If the rotor of a benchtop centrifuge bursts at 4,000 rpm, this part must back up the 1 mm steel bowl, whose outside has a radius of 150 mm. Heights are from the bench: the six buckets swing level at 171 and are 24.6 thick, and a loaded one, which pulls 650 N with its mass about 90 mm out, carries 0.5 x 650 x 0.09 = 29 J. Eight 7 mm air holes in the bowl, 158 up and 9.4° apart, from 18.8° left to 47° right of the rear, must stay open into a duct that is sealed to this part's outside between 141 and 182, while in front, 168 up, screws of the lid's lock end 152.9 from the axis; spray and ethanol reach it through the holes, and the yearly need is 3,000.

The buckets strike hardest, and only over a small height, so this is a band and not a thicker bowl. Level buckets reach from 158.7 to 183.3. The band runs from 140 to 185, which covers them and gives the duct its sealing face.

It is 2 mm thick. With 3 mm its outside would stand at 153 and touch the lock's screws at 152.9; now 0.9 stays free. The band weighs about 0.67 kg.

DC01 strip, 45 x 2, is cut, drawn tight round the bowl and welded at a single seam, then spot-welded to the bowl. Ductile steel can stretch and take up a bucket's 29 J before it tears. Band and bowl are powder-coated together after welding, against spray and cleaner. Powder does not reach between the two, where spray would creep in at the air holes and rust the bare steel, so after coating the seam between them is closed with elastic sealant round each hole, which leaves the bowl's 7 mm open.

The eight air holes are 9 mm, so the band may sit 1 mm off in any direction without covering the bowl's 7 mm holes. About 16 mm of steel remains between them. They still weaken the band, so the burst is to be tested.

The part in OpenSCAD (millimetres):

```openscad
// Guard ring.

$fn = 96;

BOWL_R = 149;
BOWL_T = 1;
AIR_HOLES = [for (k = [0:7]) 18.8 - 9.4 * k];
AIR_Z = 158;
AIR_D = 7;
GUARD_Z = 140;
GUARD_H = 45;
GUARD_T = 2;
GUARD_R = BOWL_R + BOWL_T + GUARD_T;

module air_holes(d) {
    for (a = AIR_HOLES)
        rotate([0, 0, a])
            translate([140, 0, AIR_Z])
                rotate([0, 90, 0])
                    cylinder(h = 15, d = d);
}

difference() {
    rotate_extrude($fn = 360)
        translate([GUARD_R - GUARD_T, GUARD_Z])
            square([GUARD_T, GUARD_H]);
    air_holes(AIR_D + 2);
}
```
